Under a drone's belly hangs a unit that drops its tether. Design its housing; 100 a year, outdoors.

Datum: plate underside, x along the slider, z up.

- Screws from above (ST2.9): x ±63, y −41 and 0.
- Slider: x −4 to 45, y −42 to −8, sliding on a face at z −21.5; travels 14 mm toward +x. An 8 mm sleeve on its front, at x 1, z −14, must stop it at both ends.
- Slider's plate, its lowest 1.5 mm: reaches on to y 4 at x −4 to 10, and has two fingers toward −x: the hook's, 6 mm wide at y −25, to x −23; the door's, y −1 to 3, to x −19. M2.5 button heads stand under it at x 12 and 38, y −38.5 and −11.5.
- Return spring: draws the slider back toward a post at (−56, −38), whose 3 mm shank you hold, 7 mm deep from z −11.
- Servo: 46 × 22 × 14, x −58 to −12, y −22, pushing the slider.
- Hook, 3 mm thick, eye 28 mm: hangs at (−14, −25) on the slider's finger with 60 N, leaning up to 24°.
- Plug, 16 mm: at (33, −25), guided only by you.
- Parachute: 127 × 36 × 44, behind the slider, falling out through a door hinged on 2 mm pins at y 51, z −24.5, x ±40. The plate is open above it; a beam crosses at z 23. Its 1 mm line runs out at the −x end and down to the hook.
- Door: its latch tab, x −17 to −11, y −3.6 to 6, rises through your floor to z −17, round the door's finger. A spring at each hinge has a 0.5 mm leg for you to hold.
- Switch: 13.3 × 6.5 × 5.3, at the door finger's tip.

So many seats in one shell would need slides in any mould. At 100 a year I sinter it in PA12, 136 × 94 × 28 mm with 2 mm outer walls.

The parachute is taller than that, so a hump with 1.3 mm walls rises 22 mm through the plate's opening, 1 mm under the beam.

The hook's finger rests on the floor on both sides of the slot. There the floor stays 6.5 mm thick; elsewhere pockets thin it to 2 mm. The slot is 6 × 30 mm at the finger and widens to 10.6 mm at its mouth, 11.5 mm lower, which lets a 3 mm hook lean 24°. A collar 5 mm deep lengthens it. The plug has a 16.6 mm guide bore.

The sleeve runs in a slot in the front wall, 22 mm long: 14 mm of travel plus its own 8 mm. The slot's ends are the stops.

Ribs behind the servo take its thrust. Hinge lugs stand outside the rear wall.

CAD program (CadQuery, mm):

```python
"""Release housing."""

import cadquery as cq

TAPPING_PILOT = 2.3
PRINTED = 0.3
PIN_D = 2
HOUSING, HOUSING_R, HOUSING_EDGE, HOUSING_WALL = (136, 94, 28), 8, 3, 2
HOUSING_SCREWS = [(x, y) for x in (-63, 63) for y in (-41, 0)]
HUMP_Y, HUMP_H, HUMP_WALL = 4.5, 22, 1.3
HUMP_RIBS, HUMP_ARCH = (-53, 26.6, 44, 53), (18, -2, 10, 20)  # along x; the arch's x, z, width and height
FLOOR_POCKETS = [((-58, -29), (-34, -6.6)), ((-58, -32), (-7, 2)), ((-50, -12), (-42, -34)), ((-6, 20), (-34, -16)), ((46, 64), (-34, -16)), ((28, 58), (-5, 4))]
TRENCH_Y, LEDGE_Z, STROKE, SLIDE_GAP = (-42, 4), -21.5, 14, 0.25
LINE_Y, HOOK_X, PLUG_X = -25, -14, 33  # the hook and the plug hang on one line
PLATE_T = 1.52
SLIDER_Y = (-42, -8)
PLATE_TOP = LEDGE_Z + PLATE_T
FINGER_TIP = -23
DOOR_FINGER_TIP = -19
DOOR_FINGER_Y = (-1, 3)
PLATE_SCREWS = [(x, y) for x in (12, 38) for y in (-38.5, -11.5)]
CARRIAGE_STEP = -11
POST_AT = (-8, -38)
ANCHOR_X = -56
POST_SHANK = (3.05, 7)
KNOB_X = 1
KNOB_Z = -14
KNOB_SLEEVE_D = 8
SERVO_X = (-58, -12)
SERVO_Y = -22
SERVO_Z = -8
SERVO_W = 22
SERVO_H = 14
SERVO_LUG = -61.5
DOOR_EDGE, TAB_EDGE, DOOR_TOP, DOOR_GAP = 3.5, -3.6, -24.8, 0.5
HINGE_Y, HINGE_Z, HINGE_X, KNUCKLE_R, HINGE_LUG = 51, -24.5, 40, 3, (7, 11)
DOOR_WIRE = 0.5
DOOR_COIL_R = 2.2
DOOR_COILS = 9
DOOR_COIL_PITCH = 0.6
KEEPER_HOLE = 1.6
HOOK_THROAT, HOOK_MOUTH, HOOK_COLLAR, COLLAR_DROP = (6, 30), (10.6, 35), (13, 40), 5  # the flare lets the hook lean 24 degrees with the tether
COLLAR_RIM, COLLAR_RECESS, PLUG_COLLAR_D = 1.2, 3, 26
PLUG_HEAD_D = 16
INTERLOCK = (6.5, 13.3, 5.3)
INTERLOCK_Y = -3.4
INTERLOCK_PIN_D = 1.8
INTERLOCK_GAP = 1
ALONG_X = "YZ"  # features drawn in it take (y, z) and run along x


def block(x, y, z):
    """A box between three pairs of coordinates."""
    return cq.Workplane(origin=(min(x), min(y), min(z))).box(*(abs(b - a) for a, b in (x, y, z)), centered=False)


def posts(d, z, at=((0, 0),)):
    """Cylinders between two heights."""
    return cq.Workplane(origin=(0, 0, min(z))).pushPoints(list(at)).circle(d / 2).extrude(abs(z[1] - z[0]))


def rounded(width, height, radius):
    """A rectangle with rounded corners."""
    return cq.Sketch().rect(width, height).vertices().fillet(radius)


def slab(size, z, radius, at=(0, 0)):
    """A box with rounded upright edges, between two heights."""
    return cq.Workplane(origin=(*at, min(z))).placeSketch(rounded(*size[:2], radius)).extrude(abs(z[1] - z[0]))


HUMP = (HOUSING[0] - 3, HOUSING[1] / 2 - 1 - HUMP_Y)
HUMP_AT = (0, HUMP_Y + HUMP[1] / 2)
HINGES = (-HINGE_X, HINGE_X)
SERVO_FLOOR = SERVO_Z - SERVO_H / 2
TAB_X, NOTCH_Y = (HOOK_X - 3, HOOK_X + 3), HUMP_AT[1] - 4
PACK_BAY = (HUMP[0] - 2 * HUMP_WALL, HUMP[1] - 2 * HUMP_WALL)
INTERLOCK_PIN, INTERLOCK_AT = (sum(DOOR_FINGER_Y) / 2, LEDGE_Z + INTERLOCK_PIN_D / 2 + SLIDE_GAP), (DOOR_FINGER_TIP - INTERLOCK_GAP - INTERLOCK[0] / 2, INTERLOCK_Y)
INTERLOCK_Z = (INTERLOCK_PIN[1] - INTERLOCK[2] / 2, INTERLOCK_PIN[1] + INTERLOCK[2] / 2)


def release_skin():
    return slab(HOUSING, (-HOUSING[2], 0), HOUSING_R).faces("<Z").edges().chamfer(HOUSING_EDGE)


DOOR_COIL_L = (DOOR_COILS + 0.25) * DOOR_COIL_PITCH

length, width, depth = HOUSING
inner = length / 2 - HOUSING_WALL

trench = slab((2 * inner, TRENCH_Y[1] - TRENCH_Y[0] + 2 * SLIDE_GAP), (LEDGE_Z, 0), 2, (0, sum(TRENCH_Y) / 2))
for x, y in FLOOR_POCKETS:
    trench = trench.union(block(x, y, (HOUSING_WALL - depth, LEDGE_Z)))
for x, low in (((-50, POST_AT[0]), LEDGE_Z), ((KNOB_X + STROKE + 7, 58), LEDGE_Z + 4)):  # the front wall is thin between the slider's rails
    trench = trench.union(block(x, (HOUSING_WALL - width / 2, TRENCH_Y[0]), (low, -3)))
for y in sorted({y for _, y in PLATE_SCREWS}):  # grooves for the screw heads under the slider
    trench = trench.union(block((8, PLATE_SCREWS[-1][0] + STROKE + 4), (y - 2.8, y + 2.8), (LEDGE_Z - 2, LEDGE_Z)))
trench = (
    trench
    .union(slab([side + PRINTED for side in INTERLOCK[:2]], INTERLOCK_Z, 0.4, INTERLOCK_AT))  # seat of the switch
    .cut(posts(7.2, (-depth, 0), HOUSING_SCREWS))
    .cut(block((26, inner), (SLIDER_Y[1] + SLIDE_GAP, SLIDER_Y[1] + 2.5), (LEDGE_Z, 0)))  # guide
)
for x in HUMP_RIBS:
    trench = trench.cut(block((x - 0.6, x + 0.6), (SLIDER_Y[1] + SLIDE_GAP, HUMP_Y), (-depth, -2.5)))
trench = (
    trench
    .cut(block((-inner, SERVO_X[0]), (SERVO_Y - 4, SERVO_Y + 4), (-depth, SERVO_FLOOR)))
    .cut(block((-inner, ANCHOR_X + 3.5), (TRENCH_Y[0] - 1, POST_AT[1] + 3.5), (-depth, CARRIAGE_STEP)))
)
for x in (SERVO_X[0] + 7, FINGER_TIP - 5):  # cradle of the servo
    trench = (
        trench
        .cut(block((x - 1, x + 1), (SERVO_Y - SERVO_W / 2 - 2, SERVO_Y + SERVO_W / 2 + 2), (-depth, SERVO_FLOOR + 4)))
        .union(block((x - 1, x + 1), (SERVO_Y - SERVO_W / 2 - 0.2, SERVO_Y + SERVO_W / 2 + 0.2), (SERVO_FLOOR, SERVO_FLOOR + 4)))
    )
for y in (SERVO_Y - 6, SERVO_Y + 6):  # ribs that take the servo's thrust
    trench = trench.cut(block((-inner, SERVO_X[0]), (y - 1, y + 1), (-depth, SERVO_Z + 3)))

hump_arch = (
    cq.Workplane("XZ", origin=(HUMP_ARCH[0], HUMP_Y, HUMP_ARCH[1]))
    .placeSketch(rounded(*HUMP_ARCH[2:], HUMP_ARCH[2] / 2 - 0.5))
    .extrude(2 * HUMP_WALL, both=True)
)
hook_flare = (
    cq.Workplane(origin=(HOOK_X, LINE_Y, -depth - COLLAR_DROP))
    .placeSketch(
        rounded(*HOOK_MOUTH, HOOK_MOUTH[0] / 4),
        rounded(*HOOK_THROAT, HOOK_THROAT[0] / 4).moved(cq.Location(cq.Vector(0, 0, LEDGE_Z + depth + COLLAR_DROP))),
    )
    .loft()
)
# the sleeve's slot, whose ends stop the slider
sleeve_slot = (
    cq.Workplane("XZ", origin=(KNOB_X + STROKE / 2, TRENCH_Y[0], KNOB_Z))
    .slot2D(STROKE + KNOB_SLEEVE_D, KNOB_SLEEVE_D + 0.5)
    .extrude(10)
)
# notch for the parachute's line
arch = (
    cq.Workplane(ALONG_X, origin=(-length / 2, NOTCH_Y, DOOR_TOP + 7 / 2))
    .placeSketch(cq.Sketch().trapezoid(15, 7, 55).vertices(">Y").fillet(4))
    .extrude(HOUSING_WALL + 2)
)
openings = (
    slab(PACK_BAY, (-depth, HUMP_H - HUMP_WALL), HOUSING_R - 2.7, HUMP_AT)
    .union(slab((24, 11), (0, HUMP_H), 5.4, (0, HUMP_AT[1] - 8)))
    .union(hump_arch)
    .union(block((-length, length), (DOOR_EDGE - DOOR_GAP, width), (-depth, DOOR_TOP + DOOR_GAP)))
    .union(block((TAB_X[0] - DOOR_GAP, TAB_X[1] + DOOR_GAP), (TAB_EDGE - 1.2, HUMP_Y + 4), (-depth, PLATE_TOP + 5)))
    .union(hook_flare)
    .union(posts(PLUG_HEAD_D + 0.6, (-depth - 6, LEDGE_Z), [(PLUG_X, LINE_Y)]))
    .union(posts(PLUG_COLLAR_D - 2 * COLLAR_RIM, (-depth - 6, -depth), [(PLUG_X, LINE_Y)]))
    .union(slab([side - 2 * COLLAR_RIM for side in HOOK_COLLAR], (-depth - 6, COLLAR_RECESS - COLLAR_DROP - depth), 4.5 - COLLAR_RIM, (HOOK_X, LINE_Y)))
    .union(posts(TAPPING_PILOT, (-13, 0), HOUSING_SCREWS))
    .union(posts(TAPPING_PILOT, (SERVO_FLOOR - 11, SERVO_FLOOR), [(SERVO_LUG, SERVO_Y)]))
    .union(posts(POST_SHANK[0] + PRINTED, (CARRIAGE_STEP - POST_SHANK[1] - 0.5, CARRIAGE_STEP), [(ANCHOR_X, POST_AT[1])]))
    .union(sleeve_slot)
    .union(arch)
)

hinges = cq.Workplane()
for x in HINGES:
    for side in (-1, 1):
        lug = [x + side * face for face in HINGE_LUG]
        bracket = (
            cq.Workplane(ALONG_X, origin=(min(lug), 0, 0))
            .polyline([(width / 2 - 1, HINGE_Z), (HINGE_Y + KNUCKLE_R, HINGE_Z), (HINGE_Y + KNUCKLE_R, -14.5), (width / 2 - 1, -9)])
            .close()
            .extrude(HINGE_LUG[1] - HINGE_LUG[0])
        )
        knuckle = (
            cq.Workplane(ALONG_X, origin=(min(lug), HINGE_Y, HINGE_Z))
            .circle(KNUCKLE_R)
            .extrude(HINGE_LUG[1] - HINGE_LUG[0])
        )
        hinges = (
            hinges.union(bracket)
            .union(knuckle)
            .cut(block((sum(lug) / 2 - 0.7, sum(lug) / 2 + 0.7), (width / 2, HINGE_Y + KNUCKLE_R), (HINGE_Z + KNUCKLE_R, -9)))
        )
    leg = (x + DOOR_COIL_L / 2, HINGE_Y + DOOR_COIL_R - (KEEPER_HOLE - DOOR_WIRE) / 2)
    hinges = (
        hinges
        .union(slab((4, 2 * (leg[1] - width / 2 + 2)), (-18.5, -7), 1.5, (leg[0], width / 2)))  # keeper of the spring's leg
        .cut(posts(KEEPER_HOLE, (-19, -7), [leg]))
    )
hinges = (
    hinges
    .cut(block((-length, length), (0, width / 2 - 1), (-depth, 0)))
    .cut(cq.Workplane(ALONG_X, origin=(-length, HINGE_Y, HINGE_Z)).circle(PIN_D / 2).extrude(2 * length))
)

housing = (
    release_skin()
    .union(slab((length + 4, width + 4), (-2, 0), HOUSING_R + 2))
    .union(slab(HUMP, (0, HUMP_H), HOUSING_R - 1.4, HUMP_AT))
    .faces(">Z").edges().fillet(1.6)
    .union(slab(HOOK_COLLAR, (-depth - COLLAR_DROP, HOUSING_WALL - depth), 4.5, (HOOK_X, LINE_Y)))
    .union(posts(PLUG_COLLAR_D, (-depth - COLLAR_DROP, -depth), [(PLUG_X, LINE_Y)]))
    .cut(trench)
    .cut(openings)
    .union(hinges)
)

result = housing
```
